At the outlet of each of a drone's two feed screws, a wheel turning at 3,000 rpm throws 0.52 kg of urea a second, and the two wheels turn opposite ways. Measured from the motor plate's inner face along the motor's axis, the 8 mm shaft, with a flat that leaves 7 mm and begins in a step at 5, ends at 18.7 with an M4 thread in it; the hood's front wall is at 42, and its rim and screw bosses leave a free radius of 76 mm. Granules come through that wall by a 54 mm opening centred 44 mm from the axis, the motor gives 1 N m steadily, and 4,000 wheels are made a year.

The motor's torque limits the size. At a radius of 72 mm the throw takes 0.52 × 314 × 0.072² = 0.85 N m, which leaves a little of the rated 1 N m, and the disc clears the hood by 4 mm.

The opening spans radii from 17 to 71 mm. Six vanes run from 16 to 70, so nearly everything that falls through meets a vane. They are 27 mm high on a 3 mm disc. Straight radial vanes throw alike in both directions, so one moulding serves both sides.

PA6-GF30 is stiff and doesn't corrode. All features rise from one face with 1 degree of draft, for a plain mould, and the vanes' feet have a 1.5 mm radius. The bore has the shaft's flat with 0.1 mm of play. The hub is 14 mm long, 0.3 more than the shaft reaches, so the end screw clamps the disc.

CAD program (CadQuery, mm):

```python
"""Spreading disc. Its back, z = 0, seats on the shaft's step, 5 mm from the motor plate's inner face; +z points away from the motor."""

import math

import cadquery as cq

DRAFT = 1
SMALL_SHAFT = 8
SMALL_FLAT = 7
DISC_R = 72
DISC_T = 3
VANE_H = 27
VANES = 6
DISC_HUB = 14


def flatted(play=0):
    """The section of an 8 mm shaft with its flat toward +x."""
    radius = (SMALL_SHAFT + play) / 2
    flat = SMALL_FLAT + play / 2 - SMALL_SHAFT / 2
    half = math.sqrt(radius**2 - flat**2)
    return (
        cq.Workplane("XY")
        .moveTo(flat, -half)
        .threePointArc((-radius, 0), (flat, half))
        .close()
    )


disc = (
    cq.Workplane("XY")
    .circle(DISC_R)
    .extrude(DISC_T, taper=3)
    .faces(">Z")
    .workplane()
    .circle(15 / 2)
    .extrude(DISC_HUB - DISC_T, taper=DRAFT)
)

vane = (
    cq.Workplane("XY", origin=(DISC_R / 2 + 7, 0, DISC_T))
    .placeSketch(cq.Sketch().rect(DISC_R - 18, 2.6).vertices().fillet(1))
    .extrude(VANE_H, taper=DRAFT)
)
for k in range(VANES):
    disc = disc.union(vane.rotate((0, 0, 0), (0, 0, 1), 360 * k / VANES))

# The edges in which the hub and the vanes meet the disc
inside_corners = cq.selectors.BoxSelector(
    (1 - DISC_R, 1 - DISC_R, DISC_T - 0.1),
    (DISC_R - 1, DISC_R - 1, DISC_T + 0.1),
    boundingbox=True,
)
disc = disc.edges(inside_corners).fillet(DISC_T / 2)
disc = disc.cut(flatted(0.1).extrude(DISC_HUB))

result = disc
```
